Lower body of an indoor tracked rover, 50 a year. Datum: chassis deck, x forward from the vehicle's centre, z up.

- Deck threads M3: (44.5, ±20), (-43.5, ±26). Lead grommet, 22 mm across, at (21.5, 0).
- Tracks: inner edges y ±42.5, sweeping 29.5 mm round axles at x -54.2 and 55.2, z -23.
- Upper bodies rest at z 34.5. The rear one is 89 mm wide. M3 screws: (-63, ±32.5), (-21, ±32.5), (38, ±28), (52, ±28). Locating holes, 3.4 mm: (-13.5, 39), (80, 24). Locating slots, 3.4 mm wide and 4.6 mm long in y: (-13.5, -39), (80, -24).
- Battery 70 x 55.6 x 18.6 mm, 150 g, enters from behind and stops at x 8. Bumps reach 10 g. Its strap sits at x -31, z 28.5, on M3 screws at y ±32.5.
- Rear door at x -75.5, M3 screws at y ±33.4, z 4.5 and 30.
- Two range sensors face 30° left and right: 45 x 20 mm boards, two 16 mm cans each, 26 apart, 12 long.

This is one large shell with many seats, at 50 a year, so I print it in PETG, floor down, with 2 mm walls. The nose roof needs supports.

Between the tracks the hull is 75 mm wide. At their front ends it flares to 98 mm, which gives each sensor a 48 mm face turned 30°. Collars with 16.3 mm bores locate the cans, which are glued in and stand out 5 mm. Arches of 29.8 mm radius relieve the flare for the tracks.

The battery slides up 30° ramps onto rails 3.5 mm high, which lift it over the deck screws. Flared columns centre it and two front stops take its push, about 15 N at 10 g.

The rear upper body overhangs by 7 mm a side. Corbels 6 mm deep support it; their undersides rise more steeply than 45°, so they print unsupported.

The screws above, at the strap and at the door go into brass inserts, in holes 4 mm across and 6 deep. Pegs of 3 mm locate the upper bodies.

The part in CadQuery (millimetres):

```python
"""Lower hull."""

from math import cos, hypot, radians, sin, tan
import cadquery as cq

M3_CLEAR = 3.4
INSERT_D = 4
INSERT_HOLE_L = 6
BOSS_W = 8
PEG_D = 3
PEG_H = 2
LEAD_IN = 0.4
LINK_PITCH, LINKS, TEETH = 8.1, 47, 20
TRACK_W = 44
GROUSER_H = 3.6
PITCH_R = LINK_PITCH / 2 / sin(radians(180 / TEETH))
WHEELBASE = (LINKS - TEETH) / 2 * LINK_PITCH
AXLE_Z = PITCH_R + GROUSER_H
CHASSIS_X, DECK_Z = 0.5, 52.5
DECK_SCREWS = [(x, side * y) for x, y in ((44, 20), (-44, 26)) for side in (1, -1)]  # the rear pair stands clear of the battery
GROMMET_X = 21
GROMMET_D = 22
WALL = 2
LOWER_H, LOWER_Y, LOWER_REAR_X = 34.5, 37.5, -75.5
FLARE_X, NOSE_X, NOSE_Y, NOSE_SWEEP = 65, 83.5, 49, 30
NOSE_FACE_L = 48
ARCH_R, ARCH_Y = 29.8, 41  # relief under the flare for the running tracks
CREASE_Z, SHOULDER_INSET, BROW_INSET, ROOF_X = 25.5, 4, 10.5, 70
FLUTE = dict(xs=(-55, -46, -42, -36), depth=4.5, sill=8)
NICHE = dict(xs=(-9, 15.5, 28.5), depth=6.5, sill=11.5)
CORBELS = ((-64.5, 0.6, 1.5), (-21, 3.8, 4.3))  # x, half length of the lower edge at the wall and outside
CORBEL_OUT, CORBEL_ROOT_H, CORBEL_FACE_H = 6, 10.2, 3.5
PANEL_SCREW_Y, PANEL_SCREW_ZS = 33.4, (4.5, 30)
TIER_SCREW_XS, TIER_SCREW_Y, TIER_PEG_X, TIER_PEG_Y = (-63, -21), 32.5, -13.5, 39
COWL_SCREW_X, BRACKET_SCREW_X, FRONT_SCREW_Y, COWL_PEG = 38, 52, 28, (80, 24)
SONAR_S = 25.5
SONAR_Z = 12.5
CAN_L = 12
CAN_OUT = 5
CAN_PITCH = 26
CAN_HOLE = 16.3
PACK_X, PACK_L, PACK_W, PACK_H, PACK_RAIL_H, PACK_RAIL_Y = -27, 70, 55.6, 18.6, 3.5, 14.5  # three 18650 cells
RAMP_ANGLE, DOOR_MOUTH_Y = 30, 29.6  # the rails' ramps and the wider mouth between the columns lead the pack in
STRAP_X = -31
PAD_GAP = 4.4
STRAP_Z = WALL + PACK_RAIL_H + PACK_H + PAD_GAP
UP = (True, True, False)
SIDES = (1, -1)


def both_sides(points):
    """A whole outline from its half at y >= 0."""
    return [*points, *[(x, -y) for x, y in reversed(points) if y]]


def pair(x, y):
    return [(x, y), (x, -y)]


def moved_in(points, insets):
    """The half outline with each of its edges, from the tail to the centre line, moved inward by its own amount."""
    lines = [(1, 0, points[0][0])]
    for (ax, ay), (bx, by), inset in zip(points, [*points[1:], (points[-1][0], 0)], insets):
        nx, ny = (ay - by) / hypot(bx - ax, by - ay), (bx - ax) / hypot(bx - ax, by - ay)
        lines.append((nx, ny, nx * ax + ny * ay - inset))
    return [((c * e - b * f) / (a * e - b * d), (a * f - c * d) / (a * e - b * d)) for (a, b, c), (d, e, f) in zip(lines, lines[1:])]


def outline(plane, offset, points):
    return cq.Workplane(plane).workplane(offset=offset).polyline(points).close()


def ruled_loft(*outlines):
    return cq.Workplane(obj=cq.Solid.makeLoft([o.val() for o in outlines], True))


def nose_face(side):
    """The plane of a sonar: origin between its cans on the hull's skin, z outward, y up."""
    sweep = radians(NOSE_SWEEP)
    origin = (NOSE_X + SONAR_S * sin(sweep), side * (NOSE_Y - SONAR_S * cos(sweep)), SONAR_Z)
    return cq.Plane(origin, xDir=(-side * sin(sweep), cos(sweep), 0), normal=(cos(sweep), side * sin(sweep), 0))


def lower_hull_form(wall):
    """The lower hull's skin (wall 0), or the room inside it."""
    sweep = radians(NOSE_SWEEP)
    plan = [(LOWER_REAR_X - wall, LOWER_Y), (FLARE_X, LOWER_Y), (NOSE_X, NOSE_Y), (NOSE_X + NOSE_FACE_L * sin(sweep), NOSE_Y - NOSE_FACE_L * cos(sweep))]
    foot = both_sides(moved_in(plan, [wall] * 4))
    top = both_sides(moved_in(plan, [SHOULDER_INSET + wall] * 2 + [BROW_INSET + wall / 2] * 2))
    form = (
        outline("XY", wall, foot).extrude(CREASE_Z - 1.5 * wall)
        .union(ruled_loft(outline("XY", CREASE_Z - wall / 2, foot), outline("XY", LOWER_H - wall, top)))
        .union(outline("XY", wall, both_sides([foot[0], (NICHE["xs"][1], foot[0][1])])).extrude(LOWER_H - wall))
    )
    if wall:  # open at the top, behind the roof of the nose
        form = form.union(outline("XY", LOWER_H - wall, both_sides([top[0], top[1], (ROOF_X, top[1][1])])).extrude(wall))
    for recess in (FLUTE, NICHE):
        first, *middle, last = recess["xs"]
        skin, depth, sill = LOWER_Y - 1.15 * wall, recess["depth"], recess["sill"]
        for side in SIDES:
            corners = [(first, skin + 1), (first, skin), *[(x, skin - depth) for x in middle], (last, skin), (last, skin + 1)]
            cut = outline("XY", sill, [(x, side * y) for x, y in corners])
            form = form.cut(cut.extrude(LOWER_H))
            slope = cq.Vector(0, 0 if wall else side * depth, 0.5 - sill)  # outside the sill slopes; inside the wall runs down to the floor
            form = form.cut(cq.Workplane(obj=cq.Solid.extrudeLinear(cut.val(), [], slope)))
    return form


tier_screws = [p for x in TIER_SCREW_XS for p in pair(x, TIER_SCREW_Y)]
front_screws = pair(COWL_SCREW_X, FRONT_SCREW_Y) + pair(BRACKET_SCREW_X, FRONT_SCREW_Y)
guide_y, back_y, rail_end, rail_top = TIER_SCREW_Y - BOSS_W / 2, TIER_SCREW_Y + BOSS_W / 2, PACK_X + PACK_L / 2, WALL + PACK_RAIL_H
aft_x, fore_x = (x - BOSS_W / 2 for x in TIER_SCREW_XS)
door_column = [(LOWER_REAR_X, DOOR_MOUTH_Y), (aft_x, guide_y), (aft_x, back_y), (LOWER_REAR_X, back_y)]
strap_column = [(FLUTE["xs"][2], LOWER_Y - WALL - FLUTE["depth"]), (STRAP_X - BOSS_W / 2, guide_y), (fore_x, guide_y), (fore_x, back_y), (FLUTE["xs"][3], back_y)]
skin = lower_hull_form(0)
pillars = (
    cq.Workplane("XY")
    .pushPoints([p for x in (COWL_SCREW_X, BRACKET_SCREW_X) for p in pair(x, FRONT_SCREW_Y + BOSS_W / 2)])
    .box(BOSS_W, 2 * BOSS_W, LOWER_H, centered=UP)
)
stops = (
    cq.Workplane("XY")
    .pushPoints(pair(PACK_X + PACK_L / 2 + 0.3 + WALL / 2, PACK_W / 2 - 3))
    .box(WALL, 17, WALL + PACK_RAIL_H + PACK_H / 2 + 2, centered=UP)
)
hull = (
    skin.cut(lower_hull_form(WALL))
    .union(pillars)  # pillars in the walls
    .union(stops)  # front stops for the battery
    .intersect(skin)
)
for side in SIDES:
    arch = (
        cq.Workplane("XZ", origin=(CHASSIS_X + WHEELBASE / 2, side * (ARCH_Y + TRACK_W / 2), AXLE_Z - DECK_Z))
        .circle(ARCH_R)
        .extrude(TRACK_W / 2, both=True)
    )
    hull = hull.cut(arch)
for x, root, tip in CORBELS:  # they carry the overhang of the upper tier
    for side in SIDES:
        hull = hull.union(ruled_loft(*[
            outline("XZ", side * y, [(x - half, LOWER_H - h), (x + half, LOWER_H - h), (x + half + h, LOWER_H), (x - half - h, LOWER_H)])
            for y, half, h in ((LOWER_Y, root, CORBEL_ROOT_H), (LOWER_Y + CORBEL_OUT, tip, CORBEL_FACE_H))
        ]))

# Columns, rails and collars inside
hull = hull.union(cq.Workplane("XY").pushPoints(tier_screws).box(BOSS_W, BOSS_W, LOWER_H, centered=UP))
for side in SIDES:  # the columns beside the pack flare toward the door
    for plan, height in ((door_column, LOWER_H), (strap_column, STRAP_Z)):
        hull = hull.union(outline("XY", 0, [(x, side * y) for x, y in plan]).extrude(height))
rail = [(LOWER_REAR_X, WALL), (rail_end, WALL), (rail_end, rail_top), (LOWER_REAR_X + PACK_RAIL_H / tan(radians(RAMP_ANGLE)), rail_top)]
for side in SIDES:  # the rails rise from the sill
    hull = hull.union(outline("XZ", side * PACK_RAIL_Y, rail).extrude(WALL / 2, both=True))
pegs = (
    cq.Workplane("XY", origin=(0, 0, LOWER_H))
    .pushPoints(pair(*COWL_PEG) + pair(TIER_PEG_X, TIER_PEG_Y))
    .circle(PEG_D / 2)
    .extrude(PEG_H)
)
hull = hull.union(pegs).edges(">Z").chamfer(LEAD_IN)
for side in SIDES:
    cans = cq.Workplane(nose_face(side)).workplane(offset=-1).pushPoints([(-CAN_PITCH / 2, 0), (CAN_PITCH / 2, 0)])
    hull = hull.union(cans.circle(CAN_HOLE / 2 + 1.6).extrude(-(CAN_L - CAN_OUT - 1)))
    hull = hull.cut(cans.circle(CAN_HOLE / 2).extrude(CAN_L / 2, both=True))
for points, z in ((tier_screws + front_screws, LOWER_H), (pair(STRAP_X, TIER_SCREW_Y), STRAP_Z)):
    hull = hull.cut(cq.Workplane("XY", origin=(0, 0, z)).pushPoints(points).circle(INSERT_D / 2).extrude(-INSERT_HOLE_L))
panel_holes = (
    cq.Workplane("YZ", origin=(LOWER_REAR_X, 0, 0))
    .pushPoints([(side * PANEL_SCREW_Y, z) for z in PANEL_SCREW_ZS for side in SIDES])
    .circle(INSERT_D / 2)
    .extrude(INSERT_HOLE_L)
)
deck_holes = cq.Workplane("XY", origin=(CHASSIS_X, 0, 0)).pushPoints(DECK_SCREWS).circle(M3_CLEAR / 2 + 0.1).extrude(WALL)
grommet_hole = cq.Workplane("XY", origin=(CHASSIS_X + GROMMET_X, 0, 0)).circle(GROMMET_D / 2 + 0.5).extrude(WALL)

result = hull.cut(panel_holes).cut(deck_holes).cut(grommet_hole)
```
